What visitors look at on a patrol robot is the front of its head, 200 a year, out in all weather. Sizes are in mm from the middle of the lower edge, on the back. The hood behind has the outline (±179, 0), (±197, 19), (±176, 152), with upper corners rounded to 40, and presses on the back through foam 6 wide. Two camera housings, 74 square with 12 corner radii, come through at (±116, 56); their screws arrive from behind, 44 to either side and 24 above and below each centre. They pass through a 3 mm aluminium sheet that stands flat against the back, 340 wide between heights 2 and 138, and hold the face to it. Two sheet tongues of the hood, 18 wide, reach 11 forward at ±160, between heights 0 and 2, each with an upward screw 6 in front of the back. All these screws are 3.5 thick; the cameras' reach 8 into the face, the tongues' 11. The squeezed foam pushes forward with up to 135 N.

The face must be stiff against the foam, hold screws from two directions and show none in front. A 16 mm ABS plate does this without inserts: thread-forming screws bite directly into it. For 200 a year it is routed from both sides, and drilled from below for the tongues' screws, so it needs no mould, and paint protects it from sunlight.

The outline follows the hood's, 394 × 152 mm, with a 5 mm radius round the front edge. The camera windows are 74.6 mm square, 0.3 mm of play on each side.

Eight pilot holes of 2.8 mm go 10 mm deep from the back. The front has a recess 3 mm deep, so 3 mm of plastic still covers them. A deeper pocket in the middle and a notch at the chin shape the front.

For the hood's tongues, two seats 2 mm high are cut into the lower back edge, 11.3 mm deep, so the tongues end flush underneath. Above each, a 2.8 mm pilot hole rises 13 mm for the screw that ties the lower edge to the hood.

CAD program (FreeCAD, mm):

```python
"""Head face. It lies on its back."""

import math

import FreeCAD as App
import Part
from FreeCAD import Vector

SIDES = (-1, 1)
CORNERS = [(sx, sy) for sx in SIDES for sy in SIDES]
TAPPING_PILOT = 2.8
FOAM_SET = 2
HEAD_X = 222
HEAD_H = 152
HOOD_T = 2
HOOD_R = 38
HEAD_SECTION = [(179, 0), (197, 19), (176, HEAD_H)]  # one side, outside
FACE_T = 16
FACE_EDGE_R = 5
RECESS_DEPTH = 3
RECESS = [(58, 18), (70, 10), (160, 10), (178, 28), (167, 106), (152, 110), (142, 132)]
NOSE, NOSE_Z, CHIN = (44, 62, 8), 78, (112, 7, 10)  # width, height, depth; the chin's sides slope at 45 degrees
TONGUE, TONGUE_Y, TONGUE_PLAY, FACE_SCREW_X = (13, 18), 160, 0.3, -212  # each of the hood's lips runs on under the face and is screwed up into it
EYE_AT = (116, 56)
EYE_SIZE = 74
EYE_R = 12
EYE_EAR = (44, 24)
EYE_PILOT_DEPTH = 10
EYE_PLAY = 0.3


def mirrored(half):
    """A whole outline from its half at +x."""
    return half + [(-x, y) for x, y in reversed(half) if x]


def outline(points, radii):
    """A face through the points, with a radius at each corner."""
    radii = radii if isinstance(radii, list) else [radii] * len(points)
    points = [Vector(x, y, 0) for x, y in points]
    arcs = []
    for i, (point, radius) in enumerate(zip(points, radii)):
        back = (points[i - 1] - point).normalize()
        ahead = (points[(i + 1) % len(points)] - point).normalize()
        half_angle = back.getAngle(ahead) / 2
        setback = radius / math.tan(half_angle)
        middle = (back + ahead).normalize() * (radius / math.sin(half_angle) - radius)
        arcs.append((point + back * setback, point + middle, point + ahead * setback))
    edges = []
    for i, arc in enumerate(arcs):
        edges.append(Part.LineSegment(arcs[i - 1][2], arc[0]).toShape())
        edges.append(Part.Arc(*arc).toShape())
    return Part.Face(Part.Wire(edges))


EYE_SCREWS = [(side * EYE_AT[0] + sx * EYE_EAR[0], EYE_AT[1] + sy * EYE_EAR[1]) for side in SIDES for sx, sy in CORNERS]
FACE_SCREWS = [(FACE_SCREW_X, sy * TONGUE_Y) for sy in SIDES]
HEAD_RADII = [6, 6, HOOD_R + HOOD_T]
CARRIER_X = FACE_T - HEAD_X
SEAT_DEPTH, FACE_PILOT_DEPTH = TONGUE[0] - FOAM_SET + TONGUE_PLAY, 13


def face_patterns():
    """The face's outline, recess, nose, chin, camera windows and the seats of the hood's tongues, seen from the front with y up the head."""
    def window(at, width, height, radius):
        return outline([(at[0] + sx * width / 2, at[1] + sy * height / 2) for sx, sy in ((-1, -1), (1, -1), (1, 1), (-1, 1))], radius)

    eyes = [window((side * EYE_AT[0], EYE_AT[1]), EYE_SIZE + 2 * EYE_PLAY, EYE_SIZE + 2 * EYE_PLAY, EYE_R) for side in SIDES]
    rim, recess = outline(mirrored(HEAD_SECTION), HEAD_RADII + HEAD_RADII[::-1]), outline(mirrored(RECESS), 4)
    chin = outline(mirrored([(CHIN[0] / 2 + 2 * CHIN[1], -2 * CHIN[1]), (CHIN[0] / 2 - CHIN[1], CHIN[1])]), 4)
    seats = [window((side * TONGUE_Y, HOOD_T - 5), TONGUE[1] + 8, 10, 3.2) for side in SIDES]
    return rim, recess, window((0, NOSE_Z), *NOSE[:2], 4), chin, eyes, seats


rim, recess, nose, chin, eyes, seats = face_patterns()
face = rim.extrude(Vector(0, 0, FACE_T))
face = face.makeFillet(FACE_EDGE_R, [e for e in face.Edges if e.CenterOfMass.z > FACE_T - 0.01])
for pocket, depth in ((recess, RECESS_DEPTH), (nose, NOSE[2]), (chin, CHIN[2]), *((eye, FACE_T) for eye in eyes)):
    face = face.cut(pocket.translated(Vector(0, 0, FACE_T - depth)).extrude(Vector(0, 0, depth)))
for x, y in EYE_SCREWS:
    face = face.cut(Part.makeCylinder(TAPPING_PILOT / 2, EYE_PILOT_DEPTH, Vector(x, y, 0)))
for seat in seats:
    face = face.cut(seat.extrude(Vector(0, 0, SEAT_DEPTH)))
for x, y in FACE_SCREWS:
    face = face.cut(Part.makeCylinder(TAPPING_PILOT / 2, FACE_PILOT_DEPTH, Vector(-y, HOOD_T, CARRIER_X - x), Vector(0, 1, 0)))

result = face
Part.show(result)
```
